One inlet on the quadcopter feeds two air instruments, and this part divides the stream. It hangs in its three hoses, all soft silicone, 6 mm bore and 8.5 outside, which must pull off by hand.

With the origin at the junction, x right, y back and z up, the hoses end here:

- supply: (-33, 0, 0), arriving level along x
- black-carbon monitor: (0, 7.8, -1.9), leaving backward and 14 degrees downhill
- particle sensor: (2.4, -9.0, -3.7), leaving forward, 75 degrees to the right-hand x axis, and 22 degrees downhill

The sensor draws 1 L/min; the monitor draws its own share. A leak would dilute the sample, and condensed water mustn't collect inside. Ten a year, flown outdoors.

Three passages at odd angles meet in one point. Drilling them would need a jig for each, so at ten a year I print the part. Resin is airtight as printed, where sintered nylon could leak through its wall.

The passages are 3.6 mm across, so 1 L/min moves at only 1.6 m/s. They meet in a 4.4 mm round chamber. Both outlets run downhill from it, so water leaves with the air. The three open mouths also drain the liquid resin after printing.

Each arm ends in a barb 8 mm long: a 6 mm shank and a 6.5 mm ridge, which stretches the hose by 8%. That seals without a clip and still pulls off by hand. The shank keeps 1.2 mm of wall. A shoulder stops the hose at the given point. The arms are 13 mm thick behind the shoulders.

The part in CadQuery (millimetres):

```python
"""Splitter. Divides the sample: in from -x, one branch to the black-carbon monitor, one to the particle sensor. It hangs in its three hoses."""

import cadquery as cq

HOSE_D = 8.5
HOSE_BORE = 6
BARB_L = 8
SPLITTER_D = 13
SPLITTER_IN = 33
SPLITTER_BRANCH = 8
SPLITTER_OUT = 10
SPLITTER_TURN, SPLITTER_DIP, BRANCH_DIP = -75, 22, 14


def half_section(*points):
    """The section of a round piece, as (radius, z)."""
    return cq.Workplane("XZ").polyline(points).close()


def barb(d, start, length=BARB_L):
    """Outline of a hose barb with a shank d across, from its root at z = start to its tip."""
    return [(d / 2, start), (d / 2, start + length - 4), (d / 2 + 0.25, start + length - 3), (d / 2 - 0.4, start + length)]


def turn(axis, angle):
    """A turn about an axis through the origin."""
    return cq.Location((0, 0, 0), axis, angle)


X, Y, Z = (1, 0, 0), (0, 1, 0), (0, 0, 1)
SPLITTER_PORTS = [
    (turn(Y, -90), SPLITTER_IN),
    (turn(X, -90 - BRANCH_DIP), SPLITTER_BRANCH),
    (turn(Z, SPLITTER_TURN) * turn(Y, 90 + SPLITTER_DIP), SPLITTER_OUT),
]

part = cq.Workplane("XY").sphere(SPLITTER_D / 2 + 0.5)
for way, reach in SPLITTER_PORTS:
    port = half_section(
        (0, 0),
        (SPLITTER_D / 2, 0),
        (SPLITTER_D / 2, reach - 1),
        (HOSE_D / 2 + 0.5, reach),
        *barb(HOSE_BORE, reach),
        (0, reach + BARB_L),
    ).revolve(360, (0, 0, 0), (0, 1, 0))
    part = part.union(port.val().moved(way))

part = part.cut(cq.Workplane("XY").sphere(2.2))
for way, reach in SPLITTER_PORTS:
    bore = cq.Workplane("XY").circle(1.8).extrude(reach + BARB_L)
    part = part.cut(bore.val().moved(way))

result = part
```
